- Fixed part of one half of a drone's V-tail; it slides onto the fuselage and comes off for transport.
- Datum: the root's leading edge; x along the panel, y aft. The root fairing is 208 long and 10 % thick.
- At the root (y), all bonded into the panel: carbon rod 8 (a tube, bore 6) at 87, reaching 128 in; pin 5 at 138, 14 in; lock tongue 12 × 5 at 70, 12 in; plug 10 × 5 at 114, 8 deep.
- The control surface turns about a 1.5 mm wire in bronze bushes 2.5 × 3; the panel holds one at each end of the surface. The surface starts at x 22, y 163 and runs 258 outward, swept 11.6° aft. Its nose radius falls from 4.7 to 2.9.
- A 30 × 35 × 10 servo on a 62 × 48 cover goes in from below; its axis is 38 ahead of the hinge, 52 along it.
- Air load 30 N, centred 145 out.
- Far aft: keep it light. Sun, −10 to +50 °C.
- 60 a year.

Thirty newtons at 145 mm make 4.4 N m at the root, and the rod carries it. So the panel can be a thin hollow shell with its sockets grown in, which suits sintered PA12, painted.

The walls are 1 mm. The inner 15 mm is solid, for the pin, plug and tongue, and so is the tip beyond x 306. The hollow runs out so far because the part lies far aft: if it ended at x 240, the end beyond would be 88 cm³ of solid nylon, which would weigh about 80 g and carry next to nothing. Running on to x 306 with the same 1 mm walls saves about 50 g of that. A 10.4 mm square sleeve surrounds the rod along its 128 mm, and a 1.2 mm web ties it to both skins. Two ribs, 1.5 mm thick, stand at x 128 and 185. They stop short of the hinge, so powder can pass behind them. It leaves through the servo bay and an 8 mm hole in the root.

The panel is 332 mm long and its outer end curves back to a narrow tip. The rod's bore is 8.1 mm. Sintering holds it only to about 0.3 mm, so it comes out between 7.8 and 8.4 mm. A tight one is reamed to 8.1 mm along its 128 mm before the rod is bonded in; in a wide one thickened epoxy fills the gap, at most 0.2 mm a side. The recess for the control surface leaves 0.5 mm round its nose. The hinge wire draws out at the root, where a slot hides its hook.

CAD program (CadQuery, mm):

```python
"""Port tail panel. The root's leading edge, the brief's y 0, lies at y 610 here."""

import math
import cadquery as cq

BOND = 0.1
LOCK_IN = 6
TONGUE = (24, 12, 5)
HINGE_WIRE = 1.5
HINGE_BORE = 2.6
HINGE_BUSH = (2.5, 3)
HOOK = 9
HOOK_BEND = 2.5
HOOK_RECESS = 2.1
ROD = 38
SERVO_COVER = (-52, 10, -34, 14)
COVER_SEAT = -6.7
COVER_SCREWS = [(x, y) for x in (-48, 6) for y in (-30, 10)]
SERVO_WELL = 5.6
TAIL_ROWS = [  # x, leading edge, trailing edge, thickness of the chord
    (0, 610, 818, 0.1), (64, 635, 826, 0.1), (128, 660, 834, 0.1), (192, 685, 842, 0.1), (240, 704, 848, 0.1), (266, 715, 852, 0.098),
    (288, 729, 855, 0.094), (306, 746, 857, 0.088), (319, 765, 859, 0.08), (328, 790, 860, 0.07), (332, 822, 861, 0.06)]
TAIL_EDGE, TAIL_WALL = 0.5, 1.0
RUDDERVATOR = cq.Location(cq.Vector(22, 773, 0), cq.Vector(0, 0, 1), 11.6)
RUDDERVATOR_SPAN, RUDDERVATOR_NOSE, RUDDERVATOR_HORN = 258, (4.7, 2.9), 52
TAIL_ROD, TAIL_PIN, TAIL_PLUG, TAIL_LOCK = (697, 8, -32, 128), (748, 5, -16, 14), 724, 680  # y, diameter, from, to; y; y
SERVO_PLUG = (5, 10, 8)


def block(x0, x1, y0, y1, z0, z1):
    """A box between the given faces."""
    return cq.Workplane("XY").box(x1 - x0, y1 - y0, z1 - z0, centered=False).translate((x0, y0, z0))


def along_x(d, x0, x1, y=0):
    """A round bar from x0 to x1, at height 0."""
    return cq.Workplane("YZ", origin=(x0, y, 0)).circle(d / 2).extrude(x1 - x0)


def placed(part, frame):
    """The part, moved into the frame."""
    return cq.Workplane(obj=part.val().moved(frame))


def spline(points):
    return cq.Edge.makeSpline(points, parameters=list(range(len(points))))


def ring(first, second):
    """Two curves that run the same way, closed by a line wherever their ends lie apart."""
    lines = [cq.Edge.makeLine(a, b) if (a - b).Length > 1e-6 else None for a, b in ((first[-1], second[-1]), (second[0], first[0]))]
    return cq.Wire.assembleEdges([edge for edge in (spline(first), lines[0], spline(second[::-1]), lines[1]) if edge is not None])


def foil_point(u, side, chord, thick, edge):
    """At the share u of the chord, on the upper (1) or lower (-1) face of a NACA four-digit section with a blunt edge."""
    half = 5 * thick * (0.2969 * math.sqrt(u) - 0.126 * u - 0.3516 * u ** 2 + 0.2843 * u ** 3 - 0.1036 * u ** 4)
    return cq.Vector(0, u * chord, chord * side * half + side * edge * u)


def foil(x, lead, trail, side, thick, edge=0.5, inset=0, start=0, end=1):
    """One face of a section across x, from start to end of its chord, inset from the skin."""
    points, sizes = [], (side, trail - lead, thick, edge)
    for k in range(15):
        u = (math.sqrt(start) + (math.sqrt(end) - math.sqrt(start)) * k / 14) ** 2
        way = (foil_point(u + 1e-5, *sizes) - foil_point(u, *sizes)).normalized() if u else cq.Vector(0, 0, side)
        points.append(foil_point(u, *sizes) + cq.Vector(0, way.z, -way.y) * (side * inset) + cq.Vector(x, lead, 0))
    return points


def foil_ring(x, lead, trail, thick, **more):
    return ring(*(foil(x, lead, trail, side, thick, **more) for side in (1, -1)))


TAIL_SERVO = RUDDERVATOR * cq.Location(cq.Vector(RUDDERVATOR_HORN, -ROD, 0))


def cover_block(grown, radius, z0, z1):
    x0, x1, y0, y1 = SERVO_COVER
    return block(x0 - grown, x1 + grown, y0 - grown, y1 + grown, z0, z1).edges("|Z").fillet(radius)


def servo_bay():
    """The well that a servo lies in, and the recess and pilot holes for its cover."""
    x0, x1, y0, y1 = SERVO_COVER
    return (
        cover_block(0.3, 4.3, -20, COVER_SEAT)
        .union(block(x0 + 7, x1 - 7, y0 + 2, y1 - 2, -20, SERVO_WELL))
        .union(block(x0 + 2, x1 - 2, y0 + 7, y1 - 7, -20, SERVO_WELL))
        .union(cq.Workplane("XY", origin=(0, 0, -20)).pushPoints(COVER_SCREWS).circle(1.7 / 2).extrude(20))
    )


TAIL_HOOK = -21.8
TAIL_WIRE = RUDDERVATOR_SPAN + 33


def tail_body():
    return cq.Workplane(obj=cq.Solid.makeLoft([foil_ring(*row, edge=TAIL_EDGE) for row in TAIL_ROWS]))


def tail_room():
    """The hollow, less two ribs across it and the walls round the rod's socket."""
    rings = [foil_ring(*row, edge=TAIL_EDGE, inset=TAIL_WALL, start=0.03, end=0.72)
             for row in (TAIL_ROWS[0], *TAIL_ROWS[4:8])]  # follows the curved end to x 306
    room = cq.Workplane(obj=cq.Solid.makeLoft(rings, True)).cut(block(-1, 15, 600, 850, -20, 20))
    for x in (TAIL_ROD[3], 185):
        room = room.cut(block(x, x + 1.5, 600, 775, -20, 20))
    return (
        room
        .cut(block(0, TAIL_ROD[3], TAIL_ROD[0] - 5.2, TAIL_ROD[0] + 5.2, -5.2, 5.2))
        .cut(block(0, TAIL_ROD[3], TAIL_ROD[0] - 0.6, TAIL_ROD[0] + 0.6, -20, 20))
    )


def ruddervator_room():
    """The ruddervator's cutout, with the bores for its hinge wire and the recess for the wire's hook."""
    clear = [nose + 0.5 for nose in RUDDERVATOR_NOSE]
    return (
        cq.Workplane("XY", origin=(0, 0, -20))
        .polyline([(0, -clear[0]), (RUDDERVATOR_SPAN, -clear[1]), (RUDDERVATOR_SPAN, 80), (0, 80)])
        .close()
        .extrude(40)
        .union(along_x(HINGE_WIRE + 0.3, -30, TAIL_HOOK + TAIL_WIRE + 0.4))
        .union(along_x(HINGE_BORE, -HINGE_BUSH[1], RUDDERVATOR_SPAN + HINGE_BUSH[1]))
        .union(along_x(3.4, -30, TAIL_HOOK + HOOK_BEND))
        .union(block(-30, TAIL_HOOK + HOOK_RECESS - 1, -HOOK - 3, 1.5, -1.5, 1.5))
    )


def make_port_tail_panel():
    """Hollow, with two ribs across the room, sockets for its rod, pin, plug and tongue, and a bay for its servo."""
    part = (
        tail_body()
        .cut(tail_room())
        .cut(along_x(8, -1, 20, 655))  # lets the powder out
        .union(placed(cover_block(1.5, 5.5, COVER_SEAT, -1), TAIL_SERVO))
        .cut(placed(servo_bay(), TAIL_SERVO))
        .cut(placed(ruddervator_room(), RUDDERVATOR))
    )
    for y, d, _, end in (TAIL_ROD, TAIL_PIN):
        part = part.cut(along_x(d + BOND, -1, end, y))  # the rod's is reamed to this size if it comes out tight
    plug = (
        cq.Workplane("YZ", origin=(-1, TAIL_PLUG, 0))
        .rect(SERVO_PLUG[1] + 2 * BOND, SERVO_PLUG[0] + 2 * BOND)
        .extrude(SERVO_PLUG[2] + 1)
    )
    tongue = (
        cq.Workplane("YZ", origin=(-1, TAIL_LOCK, 0))
        .rect(TONGUE[1] + 2 * BOND, TONGUE[2] + 2 * BOND)
        .extrude(TONGUE[0] - 2 * LOCK_IN + 1)
    )
    return part.cut(plug).cut(along_x(4.8, 0, 38, TAIL_PLUG)).cut(tongue)


result = make_port_tail_panel()
```
